To charge itself, a delivery robot backs up to a dock whose sprung pads press on two bare contacts. A pad is 20 mm wide, presses with about 10 N and carries 6 A; the robot may arrive 20 mm off to either side. Each contact sits on a flat insulating plate 5 mm thick and looks out through a level, round-ended slot 70 x 8 mm in the cover, whose outer face leans: it is 8.5 mm ahead of the plate at the lower contact and 7.9 mm at the upper. Two M3 x 8 screws come through the plate from behind, 27 mm either side of the slot's middle, and one also holds the lead's lug. The face is wiped at every docking, so it must stay bright. We use 3,000 a year.

A 20 mm pad that may land 20 mm off needs at least 60 mm of face. I make the bar 64 mm long. It is 8 mm deep, so that its face ends nearly flush with the cover: 0.1 mm proud in the upper slot and 0.5 mm sunk in the lower, where a pad must be lower than the slot's 8 mm to touch it. It is 6 mm high, which leaves 1 mm above and below in the slot.

That is a plain length of rectangular bar, so it is only sawn, drilled and tapped. Brass C360 cuts cleanly and carries 6 A through 48 mm² without noticeable heat. Nickel plating keeps the face bright under the wiping pads.

Both M3 threads are blind and come from behind, so nothing interrupts the face. The screws enter by 8 - 5 = 3 mm, a little less under the lug; the thread is 4.5 mm deep and the drill goes to 6 mm, short of the face. The height leaves 1.5 mm of brass above and below each thread.

The part in FreeCAD (millimetres):

```python
"""Charging contact. Its face looks to -y; the origin is the middle of its back."""

import FreeCAD as App
import Part
from FreeCAD import Vector

SIDES = (1, -1)
CONTACT = (64, 8, 6)
CONTACT_SCREW_X = 27
CONTACT_THREAD = (4.5, 6)

tapped, drilled = CONTACT_THREAD
length, depth, height = CONTACT
inward = Vector(0, -1, 0)

contact = Part.makeBox(length, depth, height, Vector(-length / 2, -depth, -height / 2))
for s in SIDES:
    x = s * CONTACT_SCREW_X
    contact = contact.cut(Part.makeCylinder(1.5, tapped, Vector(x, 0, 0), inward))
    contact = contact.cut(Part.makeCylinder(1.25, drilled, Vector(x, 0, 0), inward))
    contact = contact.cut(Part.makeCone(1.25, 0, 0.75, Vector(x, -drilled, 0), inward))

result = contact.removeSplitter()
Part.show(result)
```
